Between a roll gearbox and the forearm of a small robot, one piece must carry the forearm 72 mm ahead of the gearbox's output face, which is z = 0. The output is 70 mm across, with twelve M3 threads on a 62 mm circle and, midway between two of them at (0, 31), a hole for a 3 mm dowel; in its middle a cover 52 across stands 7 mm proud. The fixed elbow ends at z = -6. Its side has a 4 mm hole at z = -18, toward +x; to zero the roll, a two-pin gauge must bridge that hole and one in this piece. The forearm has a 90 mm centring recess, 3 deep, four M5 screws at (±31, ±25) and a hole for a 4 mm dowel at (0, 39.5). Both dowels are pressed into this piece. A cable tube, 20 mm outside with a 28 mm flange, must be held on the axis. The joint passes 73 N·m of twist at peak and about 70 N·m of bending. The M3 screws are driven from the forearm's end before the forearm is fitted. The yearly need is 400.

All the interfaces are round and must share one axis, so this is a lathe part: 6061-T6 bar, drilled in a jig and painted.

A 12 mm disc at the gearbox end takes the twelve M3 screws. Its 70.02 mm recess reaches 4 mm back over the output, which centres the tube and leaves 2 mm to the elbow. A pocket 53 mm across and 7.5 deep clears the gearbox's cover, and the 20 mm hole holds the cable tube.

From the disc forward the bore is 69 mm. That passes the M3 heads, which reach 67.5 mm across, and still leaves 2.8 mm of metal inside the M5 threads. With an outside of 98 mm the wall is 14.5 mm, and 70 N·m of bending gives only about 1 MPa, so the threads set the wall. The far end has a spigot 2.7 mm high, 0.3 short of the recess, so the faces seat first. A 4 mm hole in the rim takes a zeroing gauge.

CAD program (build123d, mm):

```python
"""Forearm tube, built on the brief's z = 0. J4 is the roll axis; J4_AT, ELBOW_FRONT and FORE_ROOT are places along the arm, on which that face lies at 114."""

import math
from functools import cache
from typing import NamedTuple
from build123d import *

X, Y, Z = Vector(1, 0, 0), Vector(0, 1, 0), Vector(0, 0, 1)  # in the tube, z points to the forearm


def polar(centre, r, angle):
    return centre[0] + r * math.cos(math.radians(angle)), centre[1] + r * math.sin(math.radians(angle))


def turned(profile, at=Plane.XY):
    """A solid of revolution about the plane's z from (radius, height) corners."""
    return at * Solid.revolve(Face(Wire.make_polygon([(r, 0, z) for r, z in profile])), 360, Axis.Z)


PITCH = {3: 0.5, 4: 0.7, 5: 0.8, 6: 1, 8: 1.25, 10: 1.5}
CLEAR = {3: 3.4, 4: 4.5, 5: 5.5, 6: 6.6}
FINE = 0.75  # pitch of a fine M8 thread; this part has none
LEAD = 0.5  # lead-in chamfer
POINT, JOBBER_POINT = math.tan(math.radians(20)), math.tan(math.radians(31))  # of a 140 and a 118 degree drill
PLAY, SLIP = 0.02, 0.06  # the mean play round the pilots that line a joint up (H6 on h6), and off the other turned spigots
MARK_D, MARK_DEEP = 4, 2.5  # the zero hole; a two-pin gauge bridges it and the elbow's


class Holes(NamedTuple):
    """Drilled, tapped or reamed holes, of full size to `depth`."""
    name: str
    at: list
    axis: Vector
    d: float
    depth: float
    kind: str = "drilled"
    through: bool = True
    over: float = 0
    fine: bool = False
    point: float = POINT

    @property
    def pitch(self):
        return FINE if self.fine else PITCH[self.d]

    @property
    def drill(self):
        return round(self.d - 0.2, 1) if self.kind == "reamed" else round(self.d - (self.pitch if self.kind == "tapped" else 0), 2)

    @property
    def drilled_to(self):
        return self.depth + (0 if self.through or self.kind == "drilled" else 2.5 * self.pitch if self.kind == "tapped" else 1)

    def solids(self):
        r, pilot, end = self.d / 2, self.drill / 2, self.drilled_to
        bottom = [(0, -end)] if self.through else [(0, -end - pilot * self.point), *([(pilot, -end), (pilot, -self.depth)] if pilot < r else [])]
        hole = turned([*bottom, (r, -self.depth), (r, self.over + 0.01), (0, self.over + 0.01)])
        return [Plane(p, z_dir=self.axis) * hole for p in self.at]


def tapped(name, at, axis, size, depth, through=False, **more):
    return Holes(name, at, axis, size, depth, "tapped", through, **more)


def zero_hole(n, at, axis, point=JOBBER_POINT):
    return Holes(f"J{n} zero hole", [at], axis.normalized(), MARK_D, MARK_DEEP, through=False, over=1, point=point)


def cut(*shapes):
    add(list(shapes), mode=Mode.SUBTRACT, clean=False)


def machine(features):
    """Cuts seats, pockets and holes from the part that is being built."""
    for feature in features:
        if not isinstance(feature, Holes):
            cut(*feature.solids())
    if holes := [solid for feature in features if isinstance(feature, Holes) for solid in feature.solids()]:
        cut(*holes)


def spaced(count, start=0):
    return [start + 360 * k / count for k in range(count)]


def circle(plane, pcd, angles, z=0):
    """The points of a bolt circle."""
    return [plane.from_local_coords((*polar((0, 0), pcd / 2, a), z)) for a in angles]


def revolve_profile(profile):
    """Turns (radius, height) corners about z, in the part that is being built."""
    with BuildSketch(Plane.XZ) as section:
        Polygon(*profile, align=None)
    revolve(section.sketch, Axis.Z)


def lathe(outside, inside):
    """The section of a turned piece: both lists run from the bottom up."""
    return [*outside, *inside[::-1]]


class Gear(NamedTuple):
    """A hat-type strain-wave unit. In its own frame z = 0 is the circular spline's face, the output here, and the flexspline's flange lies toward +z; the tube's z runs the other way."""
    size: int
    ratio: int
    spline_d: float
    flange_d: float
    spline_length: float
    flange_thick: float
    spline_pcd: float
    flange_pcd: float
    screw: int
    spline_holes: tuple
    flange_holes: tuple
    grams: int
    shaft_d: float  # the input shaft, or the bore for a motor's
    shaft_end: float
    hollow: float = 0
    covers: tuple = ()  # diameter and height of the end covers, on the spline and on the flange; each holds a bearing of the input shaft, and seals it
    motor_side: int = 1  # along z
    dowel: float = 0  # the length of the pins that clock its two faces; they are as thick as its screws
    dowel_angle: float = 0
    register: float = 1.2  # depth of the recess in the flange's back, which is as wide as the spline

    @property
    def length(self):
        return self.spline_length + self.flange_thick

    @property
    def mesh_r(self):
        return round(self.size * 1.27, 1)  # the size is the pitch diameter in tenths of an inch

    @property
    def thread(self):
        return 2.5 * self.screw + 1.5


TWELVE = tuple(spaced(12, 15))
J4_GEAR = Gear(20, 50, 70, 90, 18, 10, 62, 84, 3, TWELVE, TWELVE, 1200, 30, 61, 21, ((52, 7), (74, 10)), dowel=8)
J4_AT = Plane((114, 0, 0), x_dir=Z, z_dir=-X)


def dowel_point(gear, at, on_spline, z=0):
    return circle(at, gear.spline_pcd if on_spline else gear.flange_pcd, [gear.dowel_angle * on_spline], z)[0]


def spline_dowel(gear, at, through=0):
    """The link's reamed hole for the pin in the spline's face."""
    return Holes("spline dowel", [dowel_point(gear, at, True)], at.z_dir, gear.screw, through or gear.dowel / 2, "reamed", bool(through))


ELBOW_FRONT = 108
TUBE_D, TUBE_GAP, FORE_ROOT = 98, 2, 186
TUBE_WALL, TUBE_BORE, SPIGOT = 12, 69, (90, 3)
ROOT_SCREWS, ROOT_DOWEL = [(y, z) for y in (-31, 31) for z in (-25, 25)], (0, 39.5)
J4_SLEEVE = (20, 17, 28, 2)
TUBE_END = FORE_ROOT - J4_AT.origin.X


def tube_profile():
    rear, r, (spigot, high), pilot = ELBOW_FRONT + TUBE_GAP - J4_AT.origin.X, TUBE_D / 2, SPIGOT, (J4_GEAR.spline_d + PLAY) / 2
    top, spigot, hole = TUBE_END + high - 0.3, (spigot - SLIP) / 2, J4_SLEEVE[0] / 2
    room, deep = J4_GEAR.covers[0][0] / 2 + 0.5, J4_GEAR.covers[0][1] + 0.5
    return ([(r - 1, rear), (r, rear + 1), (r, TUBE_END), (spigot, TUBE_END), (spigot, top - LEAD), (spigot - LEAD, top)],
            [(pilot + LEAD, rear), (pilot, rear + LEAD), (pilot, 0), (room, 0), (room, deep), (hole, deep), (hole, TUBE_WALL - LEAD), (hole + LEAD, TUBE_WALL), (TUBE_BORE / 2, TUBE_WALL), (TUBE_BORE / 2, top)])


def tube_holes():
    top = TUBE_END + SPIGOT[1] - 0.3
    return [Holes("J4 spline", circle(Plane.XY, J4_GEAR.spline_pcd, J4_GEAR.spline_holes), -Z, CLEAR[3], TUBE_WALL), spline_dowel(J4_GEAR, Plane((0, 0, 0), x_dir=Y, z_dir=-Z)),
            tapped("forearm", [Vector(y, z, top) for y, z in ROOT_SCREWS], Z, 5, 11), Holes("forearm dowel", [Vector(*ROOT_DOWEL, top)], Z, 4, 4, "reamed", False),
            zero_hole(4, X * (TUBE_D / 2) + Z * 6, X)]


@cache
def make_forearm_tube():
    with BuildPart() as part:
        revolve_profile(lathe(*tube_profile()))
        machine(tube_holes())
    return part.part


result = make_forearm_tube()
```
